The operator steers a lifting arm by a large handle loop. The loop's upright bar is held to the end of a beam by four M5 cap screws, and this part goes under their heads.

- Bar: rectangular tube, 40 wide, 20 deep, wall 2.
- Screws: at (±11, ±17) from the joint's centre, the longer pitch along the bar. Their heads are 8.5 across.
- Each screw runs in a sleeve 8 across, which ends flush with the bar's front face. The holes in the bar are 8.2.
- Hand force: 200 N, forward or back, at the loop's side, 200 mm from the centre.
- Hands and sleeves pass over it all day.

One per machine, 60 a year.

Without this plate the screws would clamp the sleeves but hardly the bar: an 8.5 mm head overlaps an 8.2 mm hole by 0.15 mm all round. The plate bears on the sleeves and on the wall between them, so the bar cannot pull off over the heads.

The side force makes 200 x 0.2 = 40 N m. Over the 22 mm between the screw rows that is 1,820 N on a pair, or 910 N per screw. Steel 5 mm thick carries it across the short distance from screw to wall.

It is 50 x 52 mm. That covers the bar's full width with 5 mm over on each side, and leaves 9 mm beyond the screws along it. Corners rounded to 4 take the points off the outline, but they do not spare the operator's hands by themselves: the laser leaves the outer edges of both faces square and sharp. So these are rounded to 1 mm all round before the plate is painted, at the back too, where fingers reach the 5 mm that stand out past the bar. The back stays flat over 48 mm, more than the bar's 40. Beyond that, laser-cut S235 with four 5.5 holes, painted, is all it needs.

CAD program (build123d, mm):

```python
"""Handle plate."""

from build123d import *

CLEAR = {4: 4.5, 5: 5.5, 6: 6.6, 8: 9, 10: 11, 12: 13.5, 16: 17.5}
HANDLE_SCREW = (11, 17)
HANDLE_PLATE = (50, 52, 5)
X, Y, Z = Vector(1, 0, 0), Vector(0, 1, 0), Vector(0, 0, 1)
ON_BASE = (Align.CENTER, Align.CENTER, Align.MIN)


def at(x=0, y=0, z=0, up=Z, right=None):
    """The place (x, y, z), with a piece's z along up and its x along right."""
    return Location(Plane((x, y, z), x_dir=right or (Y if abs(up.X) > 0.99 else X), z_dir=up))


def corners(x, y):
    return [(x, y), (-x, y), (-x, -y), (x, -y)]


def outline(points, r=0, plane=Plane.XY):
    """A polygon, with its corners rounded to r."""
    if sum(a[0] * b[1] - a[1] * b[0] for a, b in zip(points, [*points[1:], points[0]])) < 0:
        points = points[::-1]
    with BuildSketch(plane) as sketch:
        Polygon(*points, align=None)
        if r:
            fillet(sketch.vertices(), r)
    return sketch.sketch


def rectangle(x0, x1, y0, y1, r=0):
    return outline([(x0, y0), (x1, y0), (x1, y1), (x0, y1)], r)


def flat(w, h, r=0):
    return rectangle(-w / 2, w / 2, -h / 2, h / 2, r)


def rod(d, length, places=((0, 0, 0),), way=Z, mode=Mode.ADD):
    """Round bosses (or, subtracted, plain openings) from each place along way."""
    with Locations(*[at(*place, up=way) for place in places]):
        Cylinder(d / 2, length, align=ON_BASE, mode=mode)


def pierce(d, places, t):
    """Round holes that are cut with a plate's outline."""
    rod(d, t, places, mode=Mode.SUBTRACT)


w, h, t = HANDLE_PLATE
with BuildPart() as piece:
    extrude(flat(w, h, 4), t)
    fillet(piece.edges().group_by(Axis.Z)[0] + piece.edges().group_by(Axis.Z)[-1], 1)  # the rim of both faces, for hands and sleeves
    pierce(CLEAR[5], corners(*HANDLE_SCREW), t)

result = piece.part
```
